Please design the screw that holds and seals a meter's covers. There are five in each meter, so one million a year.

Take the seat under the head as datum. Below it the cover has a lip 2 mm thick with a 2.6 mm bore, then a 3.5 mm bore. An M3 brass thread begins 8 mm below the seat and is 6 mm long. Above the seat is a well 9 mm wide and 8.5 mm deep; the head must stay below its mouth. At four of the five places an O-ring lies under the head, in a recess 5 mm wide. There the seal wire comes in through a 2.8 mm hole in the side of the well and leaves by a groove 3.6 mm wide opposite, and the cover squeezes a gasket by 0.55 mm.

A utility seal wire of 1.2 mm must pass through the screw 3 mm above the seat. When undone, the screw has to come free of the brass thread but stay in the cover.

Fitters use a PH1 or a flat screwdriver, at about 0.3 N m. The meter hangs on sheltered outside walls.

Two things shape this screw: the wire through its head, and staying captive behind a 2.6 mm lip.

For the second, only the last 5.5 mm carry M3 thread; above it the shank is a 2.2 mm waist. The thread is driven through the lip once, and the waist then runs loose in it. Undone, the screw rises 5.5 mm until the thread meets the lip, and its tip stands 0.5 mm clear of the brass. Tightened, 5 mm of thread engage.

At 0.3 N m the pull is about 0.3 / (0.2 x 0.003) = 500 N, or 130 MPa in the waist. About half the torque also twists the waist, which adds 72 MPa of shear and makes sqrt(130² + 3 x 72²) = 180 MPa in all. Low-carbon heading steel, which forming hardens to a yield point above 300 MPa, carries that.

The head is 6.8 mm wide, so it covers the O-ring's recess, and 7 mm high. That leaves room for two 1.6 mm cross holes, square to each other at the same height, with about 1 mm of metal between them and the cross recess. A slot serves flat blades.

One cross hole wouldn't be enough. A tightened screw stops at any angle, and the 1.1 mm gap round the head is too narrow to lead a 1.2 mm wire round to the hole. The screw would have to be turned back by up to half a turn, or 0.25 mm, which takes nearly half of the gasket's squeeze. With the second hole it is a quarter turn at most, or 0.13 mm, and over three quarters of the squeeze remain.

A million a year calls for cold heading and thread rolling. The head holds some 230 mm³, over 15 diameters of the 2.65 mm blank that the thread is rolled on, and that is too much to upset. So the screw starts as 5 mm wire, and its shank is extruded; the head then takes 2.3 diameters, in two blows. The waist is shaved and the holes drilled afterwards.

Passivated zinc-nickel, 5 µm thick, protects it; an M3 thread of class 6g has room for that. Nickel alone would be porous at this thickness, and the steel would rust at each pore and scratch.

The model, in build123d:

```python
"""Sealing screw."""

from build123d import *

SEAL_M, SEAL_L, SEAL_THREAD, SEAL_WAIST, SEAL_HEAD_D, SEAL_HEAD_H, SEAL_CROWN = 3, 13, 5.5, 2.2, 6.8, 7, 1
WIRE_D = 1.6
WIRE_Z = 3
RECESS_L, RECESS_W, RECESS_DEEP, RECESS_CONE, DRIVE_SLOT = 5, 1, 2.8, (3.4, 1.8), (1.2, 1.5)  # for an ISO 8764 PH2 bit or a flat blade
SEAL_RECESS = 0.8  # of those sizes, for a PH1 bit


def pad(start, end, draw, draft=0, plane=Plane.XY, mode=Mode.ADD):
    """Extrudes the sketch that draw() makes from start to end; draft narrows it on the way."""
    with BuildSketch(plane.offset(start)) as sketch:
        draw()
    faces = [face if end > start else -face for face in sketch.sketch.faces()]
    extrude(faces, abs(end - start), taper=draft, mode=mode)


def pocket(start, end, draw, draft=0, plane=Plane.XY):
    pad(start, end, draw, draft, plane, Mode.SUBTRACT)


def discs(d, *places, mode=Mode.ADD):
    with Locations(*places or [(0, 0)]):
        Circle(d / 2, mode=mode)


def plates(size, *places, r=0, grow=0, mode=Mode.ADD):
    w, h = (s + 2 * grow for s in size)
    with Locations(*places or [(0, 0)]):
        RectangleRounded(w, h, r, mode=mode) if r else Rectangle(w, h, mode=mode)


def shape(*corners, mode=Mode.ADD):
    """A polygon; a third number rounds that corner."""
    with BuildSketch() as sketch:
        Polygon(*[corner[:2] for corner in corners], align=None)
        for x, y, radius in (corner for corner in corners if len(corner) == 3):
            fillet(sketch.vertices().sort_by_distance((x, y, 0))[0], radius)
    add(sketch.sketch, mode=mode)


def mirrored(*half):
    return [*half, *[(-x, *rest) for x, *rest in reversed(half)]]


def cross(size):
    a, b = size * RECESS_W / 2, size * RECESS_L / 2
    return mirrored((a, -b), (a, -a), (b, -a), (b, a), (a, a), (a, b))


def screw_head(d, h, crown, size=1, slotted=True):
    with BuildPart() as head:
        pad(0, h, lambda: discs(d))
        fillet(head.edges().group_by(Axis.Z)[-1], crown)
        pocket(h, h - RECESS_DEEP * size, lambda: shape(*cross(size)))
        with Locations((0, 0, h - RECESS_DEEP * size / 2)):
            Cone(RECESS_CONE[1] * size / 2, RECESS_CONE[0] * size / 2, RECESS_DEEP * size, mode=Mode.SUBTRACT)
        if slotted:
            pocket(h, h - DRIVE_SLOT[1], lambda: plates((d + 1, DRIVE_SLOT[0])))
    return head.part


with BuildPart() as screw:
    add(screw_head(SEAL_HEAD_D, SEAL_HEAD_H, SEAL_CROWN, SEAL_RECESS))
    pad(0, -SEAL_L, lambda: discs(SEAL_WAIST))
    pad(SEAL_THREAD - SEAL_L, -SEAL_L, lambda: discs(SEAL_M))
    for plane in (Plane.YZ, Plane.XZ):  # a quarter turn back at most brings one hole into the wire's path
        pocket(-SEAL_HEAD_D, SEAL_HEAD_D, lambda: discs(WIRE_D, (0, WIRE_Z)), plane=plane)

result = screw.part
```
